This part holds the main swivel of a wall-hung assist arm, and everything that swings hangs from it. Take the underside of the bracket's shelf as datum. The shelf is 20 mm thick, with a 130.4 mm hole and six M16 threads on a 170 mm circle.

A 70 mm spindle turns in two 32014 tapered roller bearings (110 outside, cups 19 wide), back to back. The outer faces of their cones lie 32 mm below and 82 mm above the datum. An 80 × 110 × 10 seal closes the bottom. The spindle's flange turns 46 mm below the datum. A cap with a 110 mm spigot, 3 mm deep, and four M5 screws on a 120 mm circle closes the top, above the spindle's end, which is 99 mm up.

Above the shelf, a bracket's foot stands 70 mm from the axis. The load is 3.2 kN m of tilting and 1.7 kN downward. We need 20 a year, for indoor use.

Tilting governs. With the cone faces 114 mm apart, each bearing sees about 3.2 / 0.114 = 28 kN, so both seats must be in line. I turn the housing from S355 hollow bar and grind both 110 mm seats in one holding. A 100 mm bore between them leaves a shoulder for each cup.

The body is 130 mm across, which fits the shelf's hole and clears the bracket's foot by 5 mm. It reaches 44 mm below the shelf, 2 mm short of the turning flange, and 105 mm above, over the end of the spindle.

A 200 mm flange, 14 thick, bears on the shelf's underside. The worst of its six screws takes 4 × 3200 / (6 × 0.17) = 12.5 kN, which is little for an M16. The wall at the top seat is 10 mm, just enough for the cap's M5 threads in its middle.

The part in CadQuery (millimetres):

```python
"""Shoulder housing, upright. Its lower end is z = 0, so the shelf's underside is at z = 44.

SHELF_Z and SH_Z are the heights of the shelf's underside and of the housing's lower end in the whole machine; only their difference counts here.
"""

from math import radians, tan
import cadquery as cq

SEAT_GRIP = 0.03
LEAD_IN = 0.6
PITCH = {4: 0.7, 5: 0.8, 6: 1, 8: 1.25, 10: 1.5, 12: 1.75, 16: 2, 20: 2.5}
TAP_DRILL = {4: 3.3, 5: 4.2, 6: 5, 8: 6.8, 10: 8.5, 16: 14}
CLEAR = {4: 4.5, 5: 5.5, 6: 6.6, 8: 9, 10: 11, 16: 17.5, 20: 22}
DRILL_PAST = 3  # pitches of drilled hole under a blind thread
DRILL_POINT = 118
SHELF_Z = 732
SHOULDER_BEARING = (70, 110, 25, 19)
SHOULDER_SEAL = (80, 110, 10)
SEAL_GAP = 2
SH_D, SH_L, SH_Z, SH_MID = 130, 149, 688, 100  # shoulder housing
SH_FLANGE = 200
SH_FLANGE_T = 14
SH_PCD = 170
SH_LOWER = SHOULDER_SEAL[2] + SEAL_GAP + SHOULDER_BEARING[2]  # depths of the seats
SH_UPPER = 48
SH_CAP_PCD = 120


def tap_blind(d, depth):
    """Cutter for a thread down from the origin, with the drilled hole and its point below."""
    core, drilled = TAP_DRILL[d] / 2, depth + DRILL_PAST * PITCH[d]
    section = [(0, 0), (d / 2, 0), (d / 2, -depth), (core, -depth), (core, -drilled), (0, -drilled - core / tan(radians(DRILL_POINT / 2)))]
    return cq.Workplane("XZ").polyline(section).close().revolve(360, (0, 0, 0), (0, 1, 0))


def contour(steps, side, c=LEAD_IN):
    """(r, z) along a turned face. steps: (diameter, z where it starts) in turn, then the z where the last ends.
    side: 1 outside, -1 in a bore. Outer corners are chamfered; a step under 1 mm is a gentle taper."""
    *rings, end = steps
    points = [(rings[0][0] / 2 - side * c, rings[0][1]), (rings[0][0] / 2, rings[0][1] + c)]
    for (before, _), (after, z) in zip(rings, rings[1:]):
        a, b = before / 2, after / 2
        rises = side * (b - a) > 0
        if abs(b - a) < 1:
            points += [(a, z - 2), (b, z)] if rises else [(a, z), (b, z + 2)]
        else:
            points += [(a, z), (b - side * c, z), (b, z + c)] if rises else [(a, z - c), (a - side * c, z), (b, z)]
    return points + [(rings[-1][0] / 2, end - c), (rings[-1][0] / 2 - side * c, end)]


SH_SEAT = SHOULDER_BEARING[1] - SEAT_GRIP
SH_OUTSIDE = [(SH_D, 0), (SH_FLANGE, SHELF_Z - SH_FLANGE_T - SH_Z), (SH_D, SHELF_Z - SH_Z), SH_L]
SH_INSIDE = [(SH_SEAT, 0), (SH_MID, SH_LOWER), (SH_SEAT, SH_L - SH_UPPER), SH_L]
SH_CAP_THREAD = 12

housing = (
    cq.Workplane("XZ")
    .polyline(contour(SH_OUTSIDE, 1) + contour(SH_INSIDE, -1)[::-1])
    .close()
    .revolve(360, (0, 0, 0), (0, 1, 0))
)

flange_holes = (
    cq.Workplane("XY", origin=(0, 0, SHELF_Z - SH_Z))
    .polarArray(SH_PCD / 2, 90, 360, 6)
    .circle(CLEAR[16] / 2)
    .extrude(-SH_FLANGE_T)
)

cap_thread = tap_blind(5, SH_CAP_THREAD).val()
cap_holes = (
    cq.Workplane("XY", origin=(0, 0, SH_L))
    .polarArray(SH_CAP_PCD / 2, 45, 360, 4)
    .eachpoint(lambda loc: cap_thread.moved(loc), True)
)

result = housing.cut(flange_holes).cut(cap_holes)
```
